The head of a twelve-string guitar holds the tuning machines and is also what the guitar hangs by. Datum: the nut's rear edge, on the centre line of the head's front face.

- Neck: 47.6 mm wide at the nut. Its shaft is cut at 13 degrees to its upper face, and the head is glued to that cut.
- Twelve tuners, six a side: 10 mm holes, buttons 19.3 mm wide. The sleeve behind each button ends 15.8 mm from the post. A 2.2 x 10 mm screw holds each from behind, 8.5 mm inward of the post and 6.5 mm toward the nut.
- A truss rod 6 mm wide, with a 7 mm barrel, ends at the nut. Its channel is 9 mm deep in the neck, and a key must reach it from the front.
- A 2 mm facing covers the front. A small cover is screwed on at (0, 52) and (±9.5, 11).
- Wall hanger: two arms with a 51 mm gap.
- String pull 1,060 N. 400 a year.

Hard maple holds the small screws and the steady string pull. Being a separate board, the head has its grain running along it instead of out through the crook. It is routed 12.5 mm thick. Its back is the glue face for the shaft, and the joint tapers out under the fingerboard 56 mm from the nut's rear edge.

From 47.6 mm at the nut the outline flares to 64 mm within 28 mm, so the neck passes between the hanger's arms and the flare rests on them. The sides then widen to 78 mm.

The tuners stand 23 mm apart, which leaves a little under 4 mm between buttons. Their holes are 12.3 mm from the edge, so each sleeve projects 3.5 mm and the button turns clear of the wood. The rod's channel carries on up the head until it runs out at the tilted face, which lets the key in. Pilot holes of 1.6 mm take the screws.

CAD program (FreeCAD, mm):

```python
"""Headstock."""

import math
import FreeCAD as App
import Part
from FreeCAD import Vector

SCALE = 631.8
NUT_Y = SCALE / 2
NUT_W, JOINT_W = 47.6, 58.4  # width at the nut and at fret 12
NUT_T = 5.5
NECK_DEEP_1, NECK_DEEP_10 = 14.8, 15.8  # under the fingerboard at frets 1 and 10
HEEL_ROWS = (((52, 2), (61, -17), 28.5), ((26, 2), (48, -22), 29), ((-2, 2), (40, -32), 29.3), ((-2, -24), (35.5, -45), 26.5),
             ((-2, -48), (33, -60), 23), ((-2, -71), (31, -76), 19.5), ((-2, -94), (29, -94), 16))
ROD_L, ROD_W, ROD_H, BARREL_D, BARREL_L = 300, 6, 9, 7, 14  # two-way truss rod
ROD_SLOT, BARREL_SLOT, BARREL_DEEP = ROD_W + 0.1, BARREL_D + 0.1, ROD_H + 1
KEY_WAY = 46  # how far the cut for the rod's channel runs on past the nut; its floor leaves the tilted face at 40
HEAD_ANGLE = 13
HEAD_T = 12.5
HIP, SHOULDER, PEAK = (32, 28), (39, 178), (13.5, 194)
FLARE_R, SHOULDER_R, CROWN_DIP = 52, 55, 1.5
RAMP_FROM, RAMP_TO = 16, -18  # the back of the headstock runs out into the neck
POST_Y, POST_PITCH, POST_EDGE = 42.5, 23, 12.3
TUNER_HOLE = 10
LUG = (-8.5, 6.5)
PILOT = 1.6
LUG_PILOT = 8.5
COVER_PILOT = 7.5
COVER_SCREWS = ((0, 52), (-9.5, 11), (9.5, 11))
HEAD = App.Placement(Vector(0, NUT_Y + NUT_T, 0), App.Rotation(Vector(1, 0, 0), -HEAD_ANGLE))


def tan(degrees):
    return math.tan(math.radians(degrees))


EDGE_ANGLE = math.degrees(math.atan2(SHOULDER[0] - HIP[0], SHOULDER[1] - HIP[1]))
TUNERS = [(side, App.Placement(Vector(side * (HIP[0] - POST_EDGE + (y - HIP[1]) * tan(EDGE_ANGLE)), y, 0),
                               App.Rotation(Vector(0, 0, 1), 90 - side * (90 + EDGE_ANGLE))))
          for side in (-1, 1) for y in [POST_Y + k * POST_PITCH for k in range(6)]]


def fret_y(n):
    return NUT_Y - SCALE * (1 - 2 ** (-n / 12))


def half_width(y):
    return (JOINT_W + (NUT_W - JOINT_W) * y / NUT_Y) / 2


def lug(side):
    return Vector(LUG[0], -side * LUG[1], 0)


def neck_form():
    """Shaft, crook and heel as one carved shape, through oval sections."""
    deep = lambda y: NECK_DEEP_10 + (NECK_DEEP_1 - NECK_DEEP_10) * (y - fret_y(10)) / (fret_y(1) - fret_y(10))
    rows = [((y, 2), (y, -deep(y)), half_width(y) + 0.15) for y in range(350, 79, -45)] + list(HEEL_ROWS)
    sections = []
    for middle, crest, half in rows:
        centre = Vector(0, *middle)
        down = Vector(0, *crest) - centre
        points = [centre + Vector(half * math.cos(a), 0, 0) + down * math.sin(a) for a in map(math.radians, range(-30, 211, 15))]
        oval = Part.BSplineCurve()
        oval.interpolate(Points=points, Parameters=[float(i) for i in range(17)])
        sections.append(Part.Wire([oval.toShape(), Part.LineSegment(points[-1], points[0]).toShape()]))
    return Part.makeLoft(sections, True, False, False, 8)


def sagitta_arc(start, end, sag):
    """Arc that bulges by sag to the left of the way from start to end."""
    chord = end - start
    middle = (start + end) * 0.5 + Vector(-chord.y, chord.x, 0) * (sag / chord.Length)
    return Part.Arc(start, middle, end).toShape()


def radius_arc(start, end, radius):
    half = (end - start).Length / 2
    return sagitta_arc(start, end, radius - math.sqrt(radius ** 2 - half ** 2))


def head_outline(start):
    foot = NUT_W / 2 + start / 12
    right = [Vector(x, y, -2 * HEAD_T) for x, y in ((foot, start), (NUT_W / 2, 0), HIP, SHOULDER, PEAK)]
    left = [Vector(-p.x, p.y, p.z) for p in right]
    return Part.Face(Part.Wire([
        Part.LineSegment(left[0], right[0]).toShape(),
        Part.LineSegment(right[0], right[1]).toShape(),
        radius_arc(right[1], right[2], FLARE_R),
        Part.LineSegment(right[2], right[3]).toShape(),
        radius_arc(right[3], right[4], SHOULDER_R),
        sagitta_arc(right[4], left[4], CROWN_DIP),
        radius_arc(left[4], left[3], SHOULDER_R),
        Part.LineSegment(left[3], left[2]).toShape(),
        radius_arc(left[2], left[1], FLARE_R),
        Part.LineSegment(left[1], left[0]).toShape(),
    ]))


def side_profile(points):
    """Solid across the whole width, from its (y, z) outline."""
    corners = [Vector(-NUT_W, y, z) for y, z in points]
    return Part.Face(Part.makePolygon(corners + corners[:1])).extrude(Vector(2 * NUT_W, 0, 0))


def rod_room():
    channel = Part.makeBox(
        ROD_SLOT, ROD_L + 2.5 + NUT_T + KEY_WAY, ROD_H + 1, Vector(-ROD_SLOT / 2, NUT_Y - ROD_L - 2.5, -ROD_H)
    )
    pocket = Part.makeBox(
        BARREL_SLOT, BARREL_L + 4, BARREL_DEEP + 1,
        Vector(-BARREL_SLOT / 2, NUT_Y - BARREL_L / 2 - (BARREL_L + 4) / 2, -BARREL_DEEP),
    )
    upright = [e for e in pocket.Edges if abs(e.tangentAt(e.FirstParameter).z) > 0.9]
    room = channel.fuse(pocket.makeFillet(2.5, upright))
    room.Placement = HEAD.inverse()
    return room


def head_carving():
    """One board with the grain along it. The scarf is glued face down, on a bar in the rod's channel, which lines it up."""
    end = PEAK[1] + 1
    board = side_profile(
        [(0, 0), (RAMP_TO, RAMP_TO * tan(HEAD_ANGLE)), (RAMP_TO, -8), (RAMP_FROM, -HEAD_T), (end, -HEAD_T), (end, 0)]
    ).common(head_outline(RAMP_TO).extrude(Vector(0, 0, 2 * HEAD_T + 1)))
    # the headstock's back runs on under the first fret, where the shaft is glued to it
    scarf = side_profile([(0, 0), (-HEAD_T / tan(HEAD_ANGLE), -HEAD_T), (end, -HEAD_T), (end, 0)])
    neck = neck_form()
    neck.Placement = HEAD.inverse()
    return board.fuse(neck.common(scarf)).removeSplitter()


holes = []
for side, place in TUNERS:
    holes.append(Part.makeCylinder(TUNER_HOLE / 2, HEAD_T + 2, place.Base + Vector(0, 0, -HEAD_T - 1)))
    holes.append(Part.makeCylinder(PILOT / 2, LUG_PILOT, place.multVec(lug(side)) + Vector(0, 0, -HEAD_T)))
for x, y in COVER_SCREWS:
    holes.append(Part.makeCylinder(PILOT / 2, COVER_PILOT, Vector(x, y, -COVER_PILOT)))

result = head_carving().cut(rod_room()).cut(holes)
Part.show(result)
```
